Four of these tie the ends of a stacker's two lifting chains, which makes 480 a year. One design has to serve both places:

1. On the mast, through a block 100 high with a 13.5 hole. It is held from underneath. Within 12 of its axis, a pulley's rim comes down to 31 above the block.
2. On the fork carriage, through a lug 20 high with the same hole, where it must take up 18 of chain.

The chain is leaf chain BL 444. Its end link has two packs of plates, each 4.15 thick, 8.3 between centres and 12 high, and hangs on a 5.08 pin.

Each chain normally pulls 5.5 kN; if one goes slack, the other takes 11 kN. It breaks at 44.5 kN. Indoor air, some damp.

A threaded rod with a slotted head does both jobs. The M12 shank is 130 long: the block, a full nut and a lock nut need 116.8, and the same thread gives the take-up at the carriage.

At 11 kN the shank's 84.3 mm² sees 130 MPa. When the chain breaks it sees 528 MPa, so I use 42CrMo4 to keep the shank stronger than the chain.

The head is 24 across and 24 high, under the pulley's rim. Two slots, 4.4 wide and 14 deep, take the plate packs and leave a tongue between them. The pin is thus held in three places and hardly bends. Its 5.1 hole is 6 below the top, and the plates clear the slots' floor by 2 mm.

The chain's next link sets the hole's height. That link's pin is 12.7 above the anchor's, and its plates, also 12 high, lie over the tongue and the cheeks and reach down to 6.7 above the anchor's pin. With the hole 7 below the top, the head would foul those plates by 0.3 mm; at 6 it clears them by 0.7 mm. The tongue has 3.45 left above the hole; with half of 11 kN on it, it sees 204 MPa in shear, which 42CrMo4 bears.

The anchor is turned and threaded against the tailstock, then slotted, reamed and zinc plated against damp.

CAD program (build123d, mm):

```python
"""Chain anchor."""

from types import SimpleNamespace as Sizes
from build123d import *

SIDES = (1, -1)
CHAIN = Sizes(pitch=12.7, high=12, plates=4.15, pin=5.08, width=19.5)  # leaf chain BL 444, ISO 4347, 44.5 kN
ANCHOR = Sizes(head=24, high=24, shank=130, thread=12, run_out=4, slot=4.4, slot_depth=14, eye=5.1, pin_z=18, take_up=18)  # for the chain's inner link; the head's top stays clear of the next one
UP = (0, 0, 1)
LEFT = (0, 1, 0)
HANG = (Align.CENTER, Align.CENTER, Align.MAX)
CUT = Mode.SUBTRACT


def facing(point, way=UP, x_dir=None):
    """A place on a face; its z points out of the face."""
    return Location(Plane(origin=point, x_dir=x_dir, z_dir=way))


def drill(places, d, depth):
    with Locations(*places):
        Cylinder(d / 2, depth, align=HANG, mode=CUT)


def shape(points, radius=0):
    """A polygon with round corners; a point's third number is its own radius."""
    with BuildSketch() as sketch:
        Polygon(*[p[:2] for p in points], align=None)
        for x, y, *own in points:
            if r := own[0] if own else radius:
                fillet(sketch.vertices().sort_by_distance((x, y, 0))[0], r)
    return sketch.sketch


def span(x0, x1, y0, y1, radius=0):
    return shape([(x0, y0), (x1, y0), (x1, y1), (x0, y1)], radius)


def section(*points):
    """A turned piece's half section from (diameter, z) corners; a third number chamfers the corner."""
    corners, line = [Vector(p[0] / 2, 0, p[1]) for p in points], []
    for k, (corner, point) in enumerate(zip(corners, points)):
        neighbours = corners[k - 1], corners[(k + 1) % len(corners)]
        line += [corner + (n - corner).normalized() * point[2] for n in neighbours] if len(point) > 2 else [corner]
    return Face(Wire.make_polygon(line))


def anchor_slots():
    """One for each pair of plates."""
    return [span(-ANCHOR.head, ANCHOR.head, s * CHAIN.plates - ANCHOR.slot / 2, s * CHAIN.plates + ANCHOR.slot / 2) for s in SIDES]


a = ANCHOR
with BuildPart() as part:
    revolve(section((0, -a.shank), (a.thread, -a.shank, 1.2), (a.thread, 0), (a.head, 0, 1), (a.head, a.high, 1), (0, a.high)), Axis.Z)
    for slot in anchor_slots():
        extrude(Pos(0, 0, a.high) * slot, -a.slot_depth, mode=CUT)
    drill([facing((0, a.head / 2, a.pin_z), LEFT)], a.eye, a.head)

result = part.part
```
